A pneumatic nailer's body stores the air and guides piston and valve. Datum: bottom face and drive axis, x toward the inlet.

A foot bolts on below: four M6 at (±25, ±25), 4 mm dowels at (30.5, 15) and (-30.5, -15). The 57 mm piston (2.5 mm O-ring on 52.7 mm) stops with its top at z 121. There a rubber-faced valve, 50 mm at its lip, shuts upward; its 42.4 mm land and 42 mm flange enter from below. Its 53.8 mm actuator (3.5 mm ring on 48.1 mm) works between z 212 and 229. The cover seats at z 231, with M4 at (-22, ±22) and (47, ±13).

A side arm, 28 mm wide and 47 mm high, its axis falling 10° outward from x 70, z 127, takes the handle's clamp rods (8 mm inside radius) and a G 3/8 inlet. Store 350 cm³ at 6.3 bar; 4,000 a year.

The air store has to be wider than the openings above and below it, so no solid die can form it. The body is an A356 sand casting with one core, aged to T6 and sealed with resin against porosity.

The 57.2 mm drive bore squeezes the piston's ring by 10% and ends in a shoulder at z 121, which stops the piston and seats the valve. The 43 mm throat lets the valve's flange through. The actuator runs in a 54 mm bore.

Around the valve the store is 61 mm across, and with the arm it holds about 390 cm³. The weakest wall is the flat flank, about 55 mm wide. At its edges it is 4.2 mm thick: 0.45 x 0.63 x 55² / 4.2² gives roughly 50 MPa. A label panel, 0.8 mm deep, thins only the middle. The arm's edges are rounded to 8 mm for the clamp rods. The outside is powder coated.

The model, in CadQuery:

```python
"""Body."""

import math
import cadquery as cq

BODY_H = 231
BODY_R = 35
BODY_WALL = 4.5
COLLAR_CORNER, COLLAR_SIDE, COLLAR_H = 31, 36.5, 44
BODY_BOLTS = [(u, y) for u in (-25, 25) for y in (-25, 25)]
FLANK = [(8, 33.8), (59, 14)]  # the reservoir's side, from the barrel to the stub
LOBE_TIP, LOBE_R = 66, 8
STUB_ANGLE, STUB_L, STUB_T, STUB_Y = 10, 107, 23.5, 14  # length, half height, half width
STUB = cq.Location((70, 0, 127), (0, 1, 0), STUB_ANGLE)
INLET = STUB * cq.Location((STUB_L + 3, 0, 7), (0, 1, 0), 90)
INLET_D = 16.662
BOSS_D = 25
DRIVE_BORE, THROAT, VALVE_BORE = 57.2, 43, 54
SHOULDER, RESERVOIR = 121, (126, 207)
BODY_PINS, BODY_PIN_D, BODY_PIN_L, BODY_PIN_OUT = [(30.5, 15), (-30.5, -15)], 4, 12, 5  # two dowels centre the cylinder on the nose
COVER_SCREWS = [(u, side * y) for u, y in ((-22, 22), (47, 13)) for side in (-1, 1)]
BODY_BOLT_DEPTH, COVER_SCREW_DEPTH = 17, 12


def xz(place, u, w):
    """A point of a tilted frame, as seen from the side."""
    x, _, z = (place * cq.Location((u, 0, w))).toTuple()[0]
    return x, z


def outline(plane, points, inset=0):
    """A closed wire through (x, y) or (x, y, corner radius), clockwise from a sharp corner; inset moves its sides inward."""
    corners = [cq.Vector(p[0], p[1], 0) for p in points]
    up = cq.Vector(0, 0, 1)
    path = plane
    for i, p in enumerate(points):
        before = (corners[i] - corners[i - 1]).normalized()
        after = (corners[(i + 1) % len(points)] - corners[i]).normalized()
        cosine = before.dot(after)
        corner = corners[i] + (before.cross(up) + after.cross(up)) * (inset / (1 + cosine))
        r = 0
        if len(p) > 2:
            r = p[2] + (inset if before.cross(after).z > 0 else -inset)
        start = corner - before * (r * math.sqrt((1 - cosine) / (1 + cosine)))
        path = path.lineTo(start.x, start.y) if i else path.moveTo(start.x, start.y)
        if r:
            end = corner + after * (r * math.sqrt((1 - cosine) / (1 + cosine)))
            middle = corner + (after - before).normalized() * (r * (math.sqrt(2 / (1 + cosine)) - 1))
            path = path.threePointArc((middle.x, middle.y), (end.x, end.y))
    return path.close()


def turned(profile):
    """A profile of (diameter, z) revolved about Z."""
    return cq.Workplane("XZ").polyline([(d / 2, z) for d, z in profile]).close().revolve(360, (0, 0), (0, 1))


def drilled(d, depth, tap=0, tap_depth=0):
    """A drilled hole with its point; a thread is drawn at its major diameter."""
    thread = [(tap, tap_depth), (d, tap_depth)] if tap else []
    return turned([(0, -1), (tap or d, -1), *thread, (d, depth), (0, depth + 0.3 * d)])


TAP_DRILL = {3: 2.5, 4: 3.3, 5: 4.2, 6: 5}


def tapped(size, depth):
    return drilled(TAP_DRILL[size], depth + size * 0.6, tap=size, tap_depth=depth)


def dowel_seat(d, depth):
    """Reamed for a press fit."""
    return drilled(d - 0.02, depth + 1.5)


def lobe(wall=0):
    """Reservoir and stub in one; with a wall, the room inside them."""
    top = RESERVOIR[1] if wall else BODY_H + 2 * LOBE_R
    tip, end, high = LOBE_TIP - wall, STUB_L - 2 * wall, STUB_T - wall
    root, low = xz(STUB, -8.3 - wall, high)[1], xz(STUB, -2, -high)
    side = [(0, top), (tip, top), (tip, root, 2 + wall), (*xz(STUB, end, high), 15 - wall)]
    side += [(*xz(STUB, end, -high), 8)] if wall else [(*xz(STUB, end, -40), 9), (*xz(STUB, 83, -high), 12)]
    side += [(*low, 40), (0, low[1])]
    plan = [(FLANK[0][0], FLANK[0][1] - wall), (FLANK[1][0], STUB_Y - wall, 20), (200, STUB_Y - wall)]
    plan += [(p[0], -p[1], *p[2:]) for p in plan[::-1]]

    # Each half has a draft of 1 degree from the middle plane
    middle = outline(cq.Workplane("XZ"), side).val()
    outer = outline(cq.Workplane("XZ", origin=(0, -40, 0)), side, 40 * math.tan(math.radians(1))).val()
    part = (
        cq.Workplane(obj=cq.Solid.makeLoft([middle, outer], True))
        .mirror("XZ", union=True)
        .intersect(outline(cq.Workplane("XY"), plan).extrude(300))
    )

    def rim(e):
        c = e.Center()
        if min(abs(e.startPoint().y), abs(e.endPoint().y)) < 5 or c.x < FLANK[0][0] + 0.1 or c.z > top - 1:
            return False
        return abs(e.tangentAt(0.5).z) < 0.9999 or (abs(c.x - tip) < 1 and c.z > root)

    return part.edges().filter(rim).fillet(4 if wall else LOBE_R)


# Collar
c, s = COLLAR_CORNER, COLLAR_SIDE
collar = (
    cq.Workplane("XY")
    .moveTo(c, -c)
    .threePointArc((s, 0), (c, c))
    .threePointArc((0, s), (-c, c))
    .threePointArc((-s, 0), (-c, -c))
    .threePointArc((0, -s), (c, -c))
    .close()
    .extrude(COLLAR_H)
    .edges("|Z")
    .fillet(5)
    .intersect(turned([(0, -5), (92, -5), (92, COLLAR_H - 15), (2 * BODY_R - 2, COLLAR_H + 1), (0, COLLAR_H + 1)]))
)
collar = collar.faces("%CONE").edges("%BSPLINE").fillet(3)

# Inlet boss
boss = turned([(0, 0), (BOSS_D - 0.6, 0), (BOSS_D + 1.4, -12), (0, -12)]).faces(">Z").edges().fillet(2)


def on_barrel(e):
    """The edges where the lobe leaves the barrel, but for the top one."""
    ends = (e.startPoint(), e.endPoint())
    return all(p.x > 0 and abs(math.hypot(p.x, p.y) - BODY_R) < 0.01 for p in ends) and 1 < e.Center().z < BODY_H + LOBE_R


# Barrel with the reservoir and the stub
body = (
    cq.Workplane("XY")
    .circle(BODY_R)
    .extrude(BODY_H + 2 * LOBE_R + 5)
    .rotate((0, 0, 0), (0, 0, 1), 180)
    .union(lobe())
)
body = body.edges().filter(on_barrel).fillet(6)
body = body.cut(cq.Workplane("XY", origin=(0, 0, BODY_H)).box(500, 200, 50, centered=(True, True, False)))
body = body.union(collar).union(cq.Workplane(obj=boss.val().moved(INLET)))
body = body.edges("%CIRCLE").filter(lambda e: COLLAR_H - 2 < e.Center().z < COLLAR_H).fillet(3)

# Sunk panels on both sides
flank_x, flank_y = FLANK[1][0] - FLANK[0][0], FLANK[1][1] - FLANK[0][1]
label = cq.Plane(
    origin=(33.5, -FLANK[0][1] - flank_y * (33.5 - FLANK[0][0]) / flank_x, 138),
    xDir=(flank_x, -flank_y, 0),
    normal=(flank_y, flank_x, 0),
)
label_panel = (
    cq.Workplane(label)
    .workplane(offset=-1)
    .placeSketch(cq.Sketch().rect(26, 36).vertices().fillet(3))
    .extrude(1.8, taper=30)
)
stub_panel = (
    cq.Workplane("ZX", origin=(47, -STUB_Y - 1, 0))
    .placeSketch(cq.Sketch().rect(17, 90).vertices().fillet(2))
    .extrude(1.7, taper=30)
)
for panel in (label_panel, cq.Workplane(obj=stub_panel.val().moved(STUB))):
    body = body.cut(panel).cut(panel.mirror("XZ"))

# The cored reservoir round the poppet and in the stub
room = (
    lobe(BODY_WALL)
    .cut(cq.Workplane("XY").circle(BODY_R - 1).extrude(RESERVOIR[0]))
    .union(
        cq.Workplane("XY", origin=(0, 0, RESERVOIR[0]))
        .circle(BODY_R - BODY_WALL)
        .extrude(RESERVOIR[1] - RESERVOIR[0])
    )
)
body = body.cut(room)

LOWER_BORE = [(DRIVE_BORE + 1.6, 0), (DRIVE_BORE, 2), (DRIVE_BORE, SHOULDER), (THROAT + 0.8, SHOULDER), (THROAT, SHOULDER + 0.4), (THROAT, RESERVOIR[0] + 1)]
UPPER_BORE = [(VALVE_BORE + 1.6, BODY_H), (VALVE_BORE, BODY_H - 2), (VALVE_BORE, RESERVOIR[1] - 1)]
body = body.cut(turned([(0, 0), *LOWER_BORE, *UPPER_BORE[::-1], (0, BODY_H)]))

# Screw holes, dowel seats and the inlet thread
for x, y in BODY_BOLTS:
    body = body.cut(tapped(6, BODY_BOLT_DEPTH).translate((x, y, 0)))
for x, y in COVER_SCREWS:
    body = body.cut(tapped(4, COVER_SCREW_DEPTH).rotate((0, 0, 0), (1, 0, 0), 180).translate((x, y, BODY_H)))
for x, y in BODY_PINS:
    body = body.cut(dowel_seat(BODY_PIN_D, BODY_PIN_L - BODY_PIN_OUT).translate((x, y, 0)))
inlet = drilled(15, 23, tap=INLET_D, tap_depth=20.5).rotate((0, 0, 0), (1, 0, 0), 180)
body = body.cut(cq.Workplane(obj=inlet.val().moved(INLET)))

result = body
```
